I need the front closure of a robot's joint drive. It holds the output bearing's outer ring, 56 mm across and 5 wide, selected for width within 0.01, on the housing. Take the housing's front face as zero. A spigot 55.98 across rises 2.02 from it and the ring stands on that; the ring must end up nipped by 0.02. The housing is 60 square with its corners turned to 72. Down each x flat, where its sockets are, runs a channel 0.4 deep, with a 6 mm floor and sides of 8.5 radius; carry it on.

Four M3 screws come up through the housing at (±26, ±17.5) and end 8.5 above zero. A 2.5 dowel stands 3 out at (27.5, 13). Brackets are fixed to your front by M4 screws on a 46 square. Inside, a 48 mm nut turns between heights 7 and 9.8, and a rubber lip ring, 52.8 outside and 0.5 thick, must be held so that it wipes the nut. A link turns 10 above zero. The output may be tilted with 36 N m. Grease inside, dry room outside, 900 a year.

The nip decides the depth. Ring and spigot make 7.02, so the seat is 7 deep, and the cap lands on the housing with the ring squeezed by 0.02. The ring may be 0.01 narrow, so I hold the depth to 6.99 to 7.00; that leaves at least 0.01 for the spigot's own error. The seat is 56.02 across and takes both ring and spigot, which centres the cap.

In front of the ring stays a 2 mm lip, which makes the cap 9 thick and leaves 1 mm to the link. A 53 mm recess behind the front web takes the rubber ring, which is bonded to the web, as the recess is 1.2 deep and would leave it loose. The opening is 49.8, so the nut clears it by 0.9.

At 36 N m of tilt, the two screws on one side, 35 mm from the other pair, carry 36 / 0.035 / 2 = 514 N each. Both sets of threads go through the full 9 mm. Apart from the dowel's hole, the wall beside the seat is thinnest at the flats, about 1.6 mm under a shallow channel.

I mill it from 6061-T6: seat, outline and threads from the back in one clamping, so that they agree, then the front is faced.

The model, in CadQuery:

```python
"""Large bearing cap. Front of the case: it seats the output bearing's outer ring over its whole width and holds the seal. A spigot centres it, and a dowel clocks it. z = 0 is the output flange's face; the housing's front face, the brief's zero, lies at z = -11."""

import cadquery as cq

LEAD = 0.3  # lead-in chamfer
PRESS = 0.02
BOND = 0.02  # play of a bearing that is set in retaining compound
REAMER_ROOM = 0.5  # a blind hole beyond its pin
BEARING_LIP = 1.5
PROUD = 2  # the flange beyond the case
CAP_T, CAP_LIP = 9, 2  # its bore takes the whole outer ring, and behind that the housing's spigot
CHANNEL = (6, 0.4, 8.5)  # down each socket flat: width of its floor, depth, radius of its sides
RACE_SECTION = 5.5
RACE_RELIEF = 1.2
SEAL_FREE = 0.9
FLANGE_COLLAR = 1.5
COVER_DOWEL = (2.5, 6)

side = 60  # across the flats
corner = 72  # over the corners
hub = 45  # the flange, and the bore of its bearing
bolt = 4
mount = (23, 23)  # x and y of the tapped holes in both ends
tie = (26, 17.5)  # x and y of the screws that close the case
tie_screw = (3, 50)  # thread, length
cap_dowel = (27.5, 13)

race = hub + 2 * RACE_SECTION
collar = hub + 2 * FLANGE_COLLAR  # over the flange's collar, and over the ring nut

back = -PROUD - CAP_T
floor, deep, radius = CHANNEL
channel_x = side / 2 - deep + radius

# A square whose corners are turned off.
turned = cq.Workplane("XY", origin=(0, 0, back)).circle(corner / 2).extrude(CAP_T)

seat_r = (race + BOND) / 2
relief_r = race / 2 - BEARING_LIP
seal_r = collar / 2 + SEAL_FREE
bore = (
    cq.Workplane("XZ")
    .polyline([
        (0, back),
        (seat_r + LEAD, back),
        (seat_r, back + LEAD),
        (seat_r, -PROUD - CAP_LIP),
        (relief_r, -PROUD - CAP_LIP),
        (relief_r, -PROUD - CAP_LIP + RACE_RELIEF),
        (seal_r, -PROUD - CAP_LIP + RACE_RELIEF),
        (seal_r, -PROUD),
        (0, -PROUD),
    ])
    .close()
    .revolve(360, (0, 0), (0, 1))
)

cap = (
    cq.Workplane("XY", origin=(0, 0, back))
    .box(side, side, CAP_T, centered=(True, True, False))
    .intersect(turned)
    .pushPoints([(channel_x, 0), (-channel_x, 0)])
    .slot2D(floor + 2 * radius, 2 * radius, 90)
    .cutBlind(CAP_T)
    .cut(bore)
    .pushPoints([cap_dowel])
    .circle((COVER_DOWEL[0] + PRESS / 2) / 2)
    .cutBlind(COVER_DOWEL[1] / 2 + REAMER_ROOM)
    .rarray(2 * mount[0], 2 * mount[1], 2, 2)
    .circle(bolt / 2)
    .cutBlind(CAP_T)
    .rarray(2 * tie[0], 2 * tie[1], 2, 2)
    .circle(tie_screw[0] / 2)
    .cutBlind(CAP_T)
)

result = cap
```
